Please close the side of the robot's elbow, where the arm's cable trunk branches to the motors. 300 a year.

The casting gives a flat joint face, about 170 × 163 with round corners; stay inside it, as the upper arm swings close by. Take x rearward and z upward from the elbow's axis, and heights from the joint face. The flat spans x = -253 to -84 and z = 94 to 256. M4 threads are at (-234, 239), (-167, 245), (-239, 169), (-208, 112), (-146, 106) and (-96, 196).

Under the cover lie a distribution block centred at (-212, 178), 24 wide, 78 long upright (98 over its screw ears) and 18 high, and a cable clip 19 high near (-176, 123). A 16 mm trunk comes in from the lower rear corner, climbing steeply outward: its centre is 27 high at (-128, 120). Keep spatter and dust off the plugs. There is no load beyond knocks.

The block needs 18 of height and the trunk nearly twice that, but only at one corner. So the cover is a shallow shell, 24 high with 21 inside, and a hood of 37 rises where the trunk enters. The hood is turned 45° toward the lower rear corner, and its mouth is 22 wide for the 16 mm cable.

Bent sheet would need the hood welded on. I mould the cover in ABS, with a wall of 3. At 300 a year the mould must stay simple, so everything draws straight off the joint face. The sides lean in by 22°, the rim has 3° of draft, and the hood's mouth runs down to the joint face as an open slot, which saves a slide.

By itself, that slot wouldn't keep dust and spatter off the plugs: the trunk fills only its upper end, and leaves about 22 × 26 open below it, straight into the shell. So I fill it with a block of silicone sponge, slit for the trunk, that lies under the slot. It is 28 wide, 38 long from the hood's back wall to the rim, and 2 higher than the room inside: 36 for the first 18, under the hood, and 23 beyond. Its outer end is trimmed to the inside of the shell's rounded, leaning side, so that none is caught under the rim. The screws squeeze it only under the hood and for 3 along each edge of the slot. The slot leaves the rest bare, so the block is bonded to the casting with neutral-cure silicone, before the cover goes on.

The outline is 157 × 153, inside the casting's flat. Six tapered pockets sink the screws to a floor of 4, so the heads clamp solid plastic close to the joint. Gating on the joint face hides the mark.

The model, in build123d:

```python
"""Elbow cover. x and z are the brief's; the joint face lies at y = -84, and heights run from it toward -y."""

import math
from build123d import *

NEAR = (0, -1, 0)
FAR = (0, 1, 0)
REAR = (1, 0, 0)
CLEAR = {3: 3.4, 4: 4.5, 5: 5.5, 6: 6.6, 8: 9, 10: 11, 12: 13, 14: 15.5}


def spot(x, y, z, out):
    """A plane through the point, facing out."""
    return Plane((x, y, z), x_dir=FAR if out[0] else REAR, z_dir=out)


def spots(plane, points):
    return [Plane(plane.from_local_coords((u, v, 0)), plane.x_dir, plane.z_dir) for u, v in points]


def turn(plane, angle):
    return Plane(plane.location * Rot(0, 0, angle))


def on(place, plane):
    return Plane(place.location * plane.location)


def figure(points, radius=0):
    """A face through corners (u, v) or (u, v, radius)."""
    if sum(a[0] * b[1] - b[0] * a[1] for a, b in zip(points, [*points[1:], points[0]])) < 0:
        points = points[::-1]
    tips, edges, turns = [Vector(p[:2]) for p in points], [], []
    for k, (p, tip) in enumerate(zip(points, tips)):
        r = p[2] if len(p) > 2 else radius
        a, b = (tips[k - 1] - tip).normalized(), (tips[(k + 1) % len(tips)] - tip).normalized()
        half = math.radians(a.get_angle(b)) / 2
        leg, crown = (r / math.tan(half), (a + b).normalized() * (r / math.sin(half) - r)) if r else (0, Vector())
        turns.append((tip + a * leg, tip + crown, tip + b * leg))
    for (start, middle, end), after in zip(turns, turns[1:] + turns[:1]):
        if start != end:
            edges.append(Edge.make_three_point_arc(start, middle, end))
        if end != after[0]:
            edges.append(Edge.make_line(end, after[0]))
    return Face(Wire(edges))


def oblong(u0, u1, v0, v1, radius=0):
    return figure([(u0, v0), (u1, v0), (u1, v1), (u0, v1)], radius)


def prism(plane, face, height, draft=0, edge=0):
    """The face raised from the plane, with draft and a rounded top edge."""
    solid = Solid.extrude_taper(face, (0, 0, height), draft) if draft else Solid.extrude(face, (0, 0, height))
    if edge:
        solid = solid.fillet(edge, solid.faces().sort_by(Axis.Z)[-1].edges())
    return solid.moved(plane.location)


def rod(plane, d, length):
    return Solid.make_cylinder(d / 2, length, plane)


def boss(plane, d, height, draft=3):
    return Solid.make_cone(d / 2, d / 2 - height * math.tan(math.radians(draft)), height, plane)


def cut(*tools):
    add(list(tools), mode=Mode.SUBTRACT)


ELBOW_SIDE = -84
ELBOW_COVER = figure([(-246, 99, 60), (-89, 99, 48), (-89, 252, 28), (-246, 252, 24)])
ELBOW_COVER_H, ELBOW_COVER_SCREWS = 24, [(-234, 239), (-167, 245), (-239, 169), (-208, 112), (-146, 106), (-96, 196)]
HOOD, HOOD_H, HOOD_MOUTH = turn(spot(-129, ELBOW_SIDE, 134, NEAR), -45), 37, -9  # the trunk leaves outward, beyond the upper arm's sweep


def elbow_cover_halves():
    """The outside with its screw pockets, and what the mould's core leaves hollow."""
    joint, wall, rim, slope = spot(0, ELBOW_SIDE, 0, NEAR), 3, 4, 22
    seats, roof = spots(joint, ELBOW_COVER_SCREWS), HOOD_H - wall
    with BuildPart() as outside:
        add(prism(joint, ELBOW_COVER, rim, 3, 1.5))
        add(prism(joint, Face(ELBOW_COVER.outer_wire().offset_2d(-5)), ELBOW_COVER_H, slope, 4))
        add(prism(HOOD, oblong(-17, 7, -27, 27, 6), HOOD_H, 3, 3))
        cut(*[boss(seat.offset(rim), 8.5, ELBOW_COVER_H, -2) for seat in seats])
    with BuildPart() as room:
        add(prism(joint, Face(ELBOW_COVER.outer_wire().offset_2d(-5 - wall)), ELBOW_COVER_H - wall, slope))
        add(prism(HOOD, oblong(wall - 17, 7 - wall, wall - 27, 27 - wall, 3), roof, 3))
        cut(*[boss(seat, 13.5, ELBOW_COVER_H, -2) for seat in seats])
        # The mouth's slot. A slit block of silicone sponge on the casting fills it round the trunk, and is not drawn
        add(prism(on(HOOD, spot(0, HOOD_MOUTH, 0, REAR)), figure([(-11, 0), (11, 0), (10, roof, 6), (-10, roof, 6)]), 34))
        add([rod(seat, CLEAR[4], rim) for seat in seats])
    return outside.part, room.part


outside, room = elbow_cover_halves()
with BuildPart() as part:
    add(outside)
    cut(room)

result = part.part
```
